The sample on a laboratory balance lies on this part. Datum: its underside, where it rests on the rim of a cup 57 mm in diameter.

- A 130 mm evaporating dish must stand flat on it, with nothing raised round the edge to trap spills.
- Underneath, in the middle, it is joined to a threaded stainless steel ring, 52 mm outside and 45 mm inside, which screws into the cup.
- Load up to 26 N, at worst at the edge.
- The beam passes 21 mm below the datum; the pan sinks 2.2 mm in use.
- Diameter 170 mm at most, for storage.
- Wet salts, daily wiping, bare hands: no sharp edge.
- 10,000 a year.

Wet salts and daily wiping would soon get through a coating, so I use bare stainless 304, which also welds to the ring.

The pan is a 1 mm disc, 152 mm across, with its rim drawn down by 7 mm. A downward rim lets spills run off, stiffens the thin sheet where it overhangs the cup, and turns the cut edge down, away from a hand that wipes the top. Fingers that lift or unscrew the pan still curl under the rim, though, and the edge they meet there leaves the press with square corners and a burr. So it is deburred after the draw, which rounds both corners by about 0.2 mm. The rim ends 6 mm below the datum, far above the beam.

The rim's inner radius is 2.2 mm, a little over two thicknesses, so that the sheet draws without cracking. Outside that makes 3.2 mm and leaves a flat of 152 - 6.4 = 145.6 mm for the dish.

It is blanked, drawn and deburred, and polished only after the ring is welded on, so that the weld's marks on the top go too.

CAD program (CadQuery, mm):

```python
"""Pan. The origin lies in the middle of its top."""

import cadquery as cq

PAN_D = 152
PAN_H = 7
PAN_T = 1
PAN_R = 2.2
EDGE_R = 0.2  # deburred after the draw, for the fingers under the rim

r = PAN_D / 2

result = (
    cq.Workplane("XY")
    .circle(r)
    .extrude(-PAN_H)
    .faces(">Z")
    .edges()
    .fillet(PAN_R + PAN_T)
    .faces("<Z")
    .shell(-PAN_T)
    .faces("<Z")
    .edges()
    .fillet(EDGE_R)
)
```
